- Closes the top of a palletizing robot's steel pedestal and passes the robot's load into the column. 400 a year.
- Datum: the column's axis. Below stands a square steel tube, 280 mm across with 10 mm walls, and against the middle of each side a 20 mm gusset that reaches 225 mm from the axis.
- Above lies a machined plate, 470 mm square with its corners cut off and a 200 mm opening in the middle. It has eight M16 threads at (±185, ±70) and (±70, ±185), reached from below.
- A resin layer between the two plates takes up unevenness.
- Peak tilting moment 7,800 N m, with 650 kg resting on top.
- Dry hall, indoors.

The column and gussets are steel, so I weld this plate to them and choose S235. It is plasma-cut from 15 mm plate and drilled in a jig. Because resin fills the gap above, the plate needs no milling after welding.

It is 450 mm square, so its edge ends flush with the gussets at 225 mm and stays just inside the plate above. The corners are cut off like that plate's, and the 200 mm opening is repeated.

The eight 17.5 mm holes clear M16 screws. Their centres lie 45 mm outside the column's face, which leaves 33 mm beside a 24 mm head for the key. Thickness follows from the same 45 mm. The tilting moment pulls the outermost screws with 7,800,000 x 185 / 156,500 = 9.2 kN. Over about 100 mm of width, that bends the plate to 9,200 x 45 / 3,750 = 110 MPa, under half of yield, before the upper plate helps.

CAD program (CadQuery, mm):

```python
"""Head plate."""

import cadquery as cq


def mirrored(x, y):
    return [(x, y), (-x, y), (-x, -y), (x, -y)]


CLEARANCE = {3: 3.4, 4: 4.5, 5: 5.5, 6: 6.6, 8: 9, 10: 11, 12: 13.5, 16: 17.5, 20: 22}
TOP_CLIP = 35
HEAD_PLATE, HEAD_T = 450, 15  # welded to the column; the machined top plate is bedded on it
TOP_SCREWS = mirrored(185, 70) + mirrored(70, 185)


def clipped(size, clip):
    """A square with its corners cut off."""
    a, b = size / 2, size / 2 - clip
    return [(a, -b), (a, b), (b, a), (-b, a), (-a, b), (-a, -b), (-b, -a), (b, -a)]


plate = (
    cq.Workplane("XY")
    .polyline(clipped(HEAD_PLATE, TOP_CLIP))
    .close()
    .extrude(HEAD_T)
    .edges("|Z")
    .fillet(20)
    .faces(">Z")
    .workplane(origin=(0, 0, 0))
    .hole(200)
    .pushPoints(TOP_SCREWS)
    .hole(CLEARANCE[16])
)

result = plate
```
